- Carries the crank end of a hand-turned wooden barrel in a table automaton; visible, and oiled by the owner now and then.
- Shaft: 10 mm steel, level, its axis 90 mm above the base board. Up to 60 turns a minute, either way.
- Along the shaft, a 20 mm washer on one side and a 22 mm collar on the other leave 28.8 mm between them.
- Base board: 20 mm thick, with countersunk 4 mm holes 11 mm before and behind the shaft's axis, for 3.5 x 50 screws from below.
- When someone leans on the crank, the shaft presses with 140 N in any direction across it, or 100 N along it.
- Indoors, with seasonal damp. One per machine, 12 a year.

A plain wooden bearing is enough here. 140 N on 10 × 28 mm is 0.5 MPa at about 0.03 m/s, so a bush or ball bearing would add parts for nothing.

I take beech, which is dense and wears smoothly, and rout it with the grain upright, so the post is stiff from foot to shaft. The bore is 10.4 mm, to stay free when the wood swells. A 6 mm hole from the top breaks into the bore and serves as an oil cup.

The post is 28 mm thick, to fill the space between washer and collar with a little play. It is 44 mm wide, and its top is rounded about the shaft, leaving almost 17 mm of wood round the bore.

The width also resists tipping. 140 N at 90 mm is 12.6 N m, which loads the farther screw with about 340 N. The push along the shaft loads both about as much. Two 2.5 mm pilots, 32 deep, give each screw 30 mm of hold in the end grain.

CAD program (CadQuery, mm):

```python
"""Left bearing post."""

import cadquery as cq

BATTEN_T = 10
BASE_T = 20
FLOOR = BATTEN_T + BASE_T
AXIS_Z = 120
JOURNAL_HOLE = 10.4
POST_W, POST_SCREW_Y = 44, 11
LEFT_POST_T = 28
OIL_HOLE = 6

radius = POST_W / 2
journal_z = AXIS_Z - FLOOR

post = (
    cq.Workplane("YZ")
    .moveTo(-radius, journal_z)
    .lineTo(-POST_W / 2, 0)
    .lineTo(POST_W / 2, 0)
    .lineTo(radius, journal_z)
    .threePointArc((0, journal_z + radius), (-radius, journal_z))
    .close()
    .extrude(LEFT_POST_T / 2, both=True)
)

# journal hole
post = post.faces(">X").workplane(origin=(0, 0, journal_z)).hole(JOURNAL_HOLE)

# oil hole, from the top into the journal hole
post = post.cut(
    cq.Workplane("XY", origin=(0, 0, journal_z + radius))
    .circle(OIL_HOLE / 2)
    .extrude(-(radius - 3))
)

# screw holes in the foot
post = post.cut(
    cq.Workplane("XY")
    .pushPoints([(0, side * POST_SCREW_Y) for side in (-1, 1)])
    .circle(2.5 / 2)
    .extrude(32)
)

result = post
```
